The floor of a door rack is a welded grid. Its long bars are 40 mm high and wide and lie 272 mm apart, centre to centre, which leaves gaps of 232 mm. Posts stand on the grid and reach 620 mm above it. When a door swings against the top of a post with 200 N, the long bar below wants to roll over. Design the short pieces that bridge the gaps and prevent this. They mustn't stand above or below the long bars, since doors are lowered over the grid and forks slide in beneath. The rack is painted and lives indoors and on trucks. Each rack takes 20 of them, so 20,000 a year.

At 20,000 a year each extra operation counts, so the bar is a plain piece of square tube, sawn straight at both ends to 232 mm and welded between its neighbours. S235 welds without preheating.

The full 40 mm of allowed height is used, because depth gives the most stiffness for the steel, and the top and bottom faces then lie flush with the long bars. A flat strip would be cheaper but would bend easily when the long bar rolls.

The knock acts 640 mm above the bar's centre and makes 200 x 0.64 = 128 N m. If a single bar takes all of it, a 40 x 40 x 2 mm tube with a section modulus of about 3,500 mm³ sees some 37 MPa, far below the yield of 235. The 2 mm wall is thus ample.

The model, in OpenSCAD:

```openscad
// Cross bar.

$fn = 96;

BAR = [40, 40, 2];
RACK_PITCH = 272;

length = RACK_PITCH - BAR[0];
width = BAR[0];
height = BAR[1];
wall = BAR[2];
eps = 0.01;

module rounded_rectangle(width, height, radius) {
    offset(r = radius)
        square([width - 2 * radius, height - 2 * radius], center = true);
}

module section() {
    difference() {
        rounded_rectangle(width, height, 2 * wall);
        rounded_rectangle(width - 2 * wall, height - 2 * wall, wall);
    }
}

rotate([90, 0, 90])
    linear_extrude(height = length, center = true)
        section();
```
